- Guides one side of a 15 kg battery pack as it is dropped in by hand, and carries the latch that holds it down.
- Datum: the guide's middle on the frame beam's inner face; y up, z toward the pack.
- Beam: two M6 bolts come through it at y = ±13.
- Pack: its side lies at z = 24. A key on it, 20 wide and 6.7 proud, runs from y = -70 to 32.7 when seated.
- Latch: stands on top at y = 31, on a foot 34 wide, with two M4 screws at x = ±12.5, z = 7. It holds 1 kN upward.
- Cable saddle: one M4 screw from below, at z = 9.
- Outdoors, with rain and fertiliser dust.
- 300 a year.

The block fills the gap between beam and pack but for 0.5 mm, so it is 23.5 mm deep. It is 62 mm high, to put the latch at its level, and 36 mm wide, to carry the latch's foot. At 300 a year, with threads in three faces, I mill it from 6061-T6 bar and need no tool.

The groove is 20.8 mm wide, which leaves the key 0.4 mm a side, and 7 mm deep, so the key clears its floor by 0.8 mm. It is open at both ends because the key is longer than the guide. Over the top 16 mm it flares by 4 mm a side, and the upper edge toward the pack has an 8 mm chamfer. A heavy pack lowered by hand then finds its way in.

Behind the groove 16.5 mm of metal remains, all of it thread for the M6 bolts.

The part in OpenSCAD (millimetres):

```openscad
// Pack guide.

$fn = 96;
eps = 0.5;

ARM_Z = 715;
ROOT_X = 165;
BEAM_W = 30;
PACK_W = 252;
SIDE_X = ROOT_X + BEAM_W / 2;
GUIDE_BOLT_Z = [702, 728];
CABLE_RISE = [141, 70];
KEY_WIDTHS = [20, 10];
KEY_H = 7;
LATCH_SCREW = [16.5, 12.5];
M4_PITCH = 0.7;

GUIDE = [SIDE_X - BEAM_W - PACK_W / 2 - 0.5, 36, 62];  // height, width, length
GUIDE_LEAD = 8;
GUIDE_FLARE = 16;

// A tapped M4 hole up along z, with the deeper drill that goes before the tap.
module m4_tap(depth) {
    translate([0, 0, -eps]) {
        cylinder(d = 4, h = depth + eps);
        cylinder(d = 4 - M4_PITCH, h = depth + 3 * M4_PITCH + eps);
    }
}

// Side profile, with the lead chamfer at the top of the +y end.
module guide_body() {
    h = GUIDE[2] / 2;
    rotate([90, 0, 90])
        linear_extrude(GUIDE[1], center = true)
            polygon([
                [-h, 0],
                [h, 0],
                [h, GUIDE[0] - GUIDE_LEAD],
                [h - GUIDE_LEAD, GUIDE[0]],
                [-h, GUIDE[0]]
            ]);
}

// Open at both ends, and flared at the top.
module guide_groove(key) {
    w = key / 2 + 0.4;
    h = GUIDE[2] / 2;
    translate([0, 0, GUIDE[0] - KEY_H])
        linear_extrude(KEY_H + eps)
            polygon([
                [w, -h - eps],
                [w, h - GUIDE_FLARE],
                [w + 4, h],
                [-w - 4, h],
                [-w, h - GUIDE_FLARE],
                [-w, -h - eps]
            ]);
}

difference() {
    guide_body();
    guide_groove(KEY_WIDTHS[0]);

    // Guide bolts
    for (z = GUIDE_BOLT_Z)
        translate([0, z - ARM_Z, -eps])
            cylinder(d = 6, h = GUIDE[0] - KEY_H + 2 * eps);

    // Latch screws
    for (x = [LATCH_SCREW[1], -LATCH_SCREW[1]])
        translate([x, GUIDE[2] / 2, GUIDE[0] - LATCH_SCREW[0]])
            rotate([90, 0, 0])
                m4_tap(10);

    // Cable tie
    translate([0, -GUIDE[2] / 2, SIDE_X - BEAM_W - CABLE_RISE[0]])
        rotate([-90, 0, 0])
            m4_tap(9);
}
```
